Design the front half of the robot's top deck. Datum: the robot's middle, y forward; the rear half begins at y −0.4.

- A rim surrounds the deck, 797 by 1,147 mm inside for both halves, corner radius 118.5.
- A lift table, 484 by 764 with 8 mm corners, rises through the middle.
- Four pillars with M6 threads carry the deck, at x ±275, y 50 and x ±230, y 440. The body's wall ends 0.5 mm below the deck's edge.
- The mast's spine is already standing: x ±114, y 479.5 to 538.5. The deck is lowered over it. The spine's two gussets, at x ±70, end 4 mm below the deck, from y 441 to 513.5.
- Two sensor posts are screwed on from above with M5 at x ±262, ±322 and ±351, y 410. Their leads pass at x ±373, y 412, in grommets for a 7 mm hole and a 6 mm panel.

Carts pass 30 mm above, so nothing may stand proud. Someone will step on it: 1,000 N. 150 a year.

The grommets want a 6 mm panel, and that thickness also gives the M5 threads some length. I cut a flat plate of 5052 aluminium by laser, tap it and paint it white; one person can lift it.

A step beside the table falls on a strip 152 wide between pillars 390 apart: 1,000 × 390 / 4 over 152 × 6² / 6 is 107 MPa. The strip would sag 6.5 mm if it were free, but after 0.5 its edge rests on the wall.

Behind the mast the strip is only 91 wide, and its pillars are 460 apart. Free, it would see 1,000 × 460 / 4 over 91 × 6² / 6, or 211 MPa, and 5052-H32 yields at about 195. But after 4 mm, at some 260 N, it rests on the spine's gussets, 140 apart, and the whole step then brings about 100 MPa.

The outline is 0.5 inside the rim all round, so the deck lifts out. The table's opening is 4 mm larger on every side, with 12 mm corners. The edge stops 0.4 short of the middle, for the rear half.

The spine gets an opening of 232 by 62.5, at least 1 mm clear. The pillar screws are countersunk flush. The posts' six holes are tapped, so they need no nuts underneath.

The part in OpenSCAD (millimetres):

```openscad
// Front deck. Here the robot's front is -y, and z counts from the floor.

$fn = 96;
eps = 0.01;

WIDTH = 800;
LENGTH = 1150;
CORNER_R = 120;
CX = WIDTH / 2 - CORNER_R;  // centre of a corner
CY = LENGTH / 2 - CORNER_R;
TRIM_T = 1.5;
GUARD_R = CORNER_R - TRIM_T;
TABLE_W = 484;
TABLE_L = 764;
TABLE_R = 8;
DECK_Z = 446;
DECK_T = 6;
DECK_TOP = DECK_Z + DECK_T;
POST_X = 361;
POST_Y = -440;
POST_SLOT_PITCH = 12;
POST_SCREWS = [for (x = [262, 322, 351]) [x, POST_Y + 30]];
POST_LEAD = [POST_X + POST_SLOT_PITCH, POST_Y + 28];
BUSHING_D = 7;  // lines the hole for a sensor's lead
MAST_D = 68;
MAST_FRONT = -546;
MAST_BACK = MAST_FRONT + MAST_D;
TUBE = 40;
TUBE_X = 94;
CAP_L = 58;
CLEAR_M6 = 6.6;
SINK_M6 = 13.44;  // head of ISO 10642

function paired(spots) = [for (side = [1, -1], s = spots) [side * s[0], s[1]]];

PILLARS = paired([[275, -50], [230, -440]]);

module rounded_rectangle(w, l, r) {
    offset(r = r) square([w - 2 * r, l - 2 * r], center = true);
}

// Holes right through the deck.
module drill(spots, d) {
    for (s = spots)
        translate([s[0], s[1], DECK_Z - eps])
            cylinder(d = d, h = DECK_T + 2 * eps);
}

module countersink(spots, clear, sink) {
    depth = (sink - clear) / 2;  // 90 degree head
    drill(spots, clear);
    for (s = spots)
        translate([s[0], s[1], DECK_TOP - depth])
            cylinder(r1 = clear / 2, r2 = sink / 2 + eps, h = depth + eps);
}

module outline(r) {
    rounded_rectangle(2 * (CX + r), 2 * (CY + r), r, $fn = 360);
}

// What both halves of the deck share: outline, table opening and countersunk holes for the pillars' screws.
module deck_half() {
    difference() {
        translate([0, 0, DECK_Z])
            linear_extrude(DECK_T)
                difference() {
                    outline(GUARD_R - 0.5);
                    rounded_rectangle(TABLE_W + 8, TABLE_L + 8, TABLE_R + 4);
                    translate([-WIDTH / 2, -0.4]) square([WIDTH, LENGTH]);
                }
        countersink(PILLARS, CLEAR_M6, SINK_M6);
    }
}

difference() {
    deck_half();
    translate([0, MAST_BACK + 1 - (CAP_L + 4.5) / 2, DECK_Z - eps])
        linear_extrude(DECK_T + 2 * eps)
            rounded_rectangle(2 * TUBE_X + TUBE + 4, CAP_L + 4.5, 3);
    drill(paired(POST_SCREWS), 5);
    drill(paired([POST_LEAD]), BUSHING_D);
}
```
